A robot arm's shoulder turns above a fixed flange in a wet tub, and this part keeps splashes of dilute acid, alkali and peroxide away from the lip seal between them. It hangs from the arm's flat underside, which has a round end of 140 mm diameter and four M3 threads on a 131 mm circle, 29 mm above the tub's floor; below it, the flange's top is at 11 mm, and a collar of 120 mm diameter that holds the seal rises from it to 28 mm. The arm swings through 113.5 degrees at up to 240 degrees/s, nothing may rub, there is no load but the splash, and the robot is built 60 times a year with one such part.

A plain ring hanging round the seal's collar makes a splash climb a narrow gap before it reaches the seal. It carries no load, so polypropylene does: it bears the chemicals and turns easily from tube.

The bore is 122 mm, 1 mm clear of the collar all round. The ring is 17 mm high and stops 1 mm above the flange. Outside it is flush with the arm's 140 mm end.

That leaves a 9 mm wall, with the screw circle in its middle. The heads are sunk 6 mm in 6.2 mm counterbores, which keeps them off the flange and leaves 1.4 mm of wall on either side. Warming by 20 K widens the bore by about 0.4 mm, so the gap stays open.

The model, in CadQuery:

```python
"""Shoulder skirt."""

import cadquery as cq

CLEARANCE = {2: 2.4, 2.5: 2.9, 3: 3.4, 4: 4.5, 5: 5.5, 6: 6.6}
COUNTERBORE = {2: 4.5, 2.5: 5, 3: 6.2, 4: 7.6, 5: 9.5, 6: 11}
SHOULDER_R = 70
UPPER_BOTTOM = 29
SKIRT_BOTTOM = 12

skirt = (
    cq.Workplane("XY", origin=(0, 0, SKIRT_BOTTOM))
    .circle(SHOULDER_R)
    .circle(122 / 2)
    .extrude(UPPER_BOTTOM - SKIRT_BOTTOM)
    .edges("%CIRCLE")
    .chamfer(0.3)
    .faces("<Z")
    .workplane(origin=(0, 0, SKIRT_BOTTOM))
    .polarArray(131 / 2, 45, 360, 4)
    .cboreHole(CLEARANCE[3], COUNTERBORE[3], 6)
)

result = skirt
```
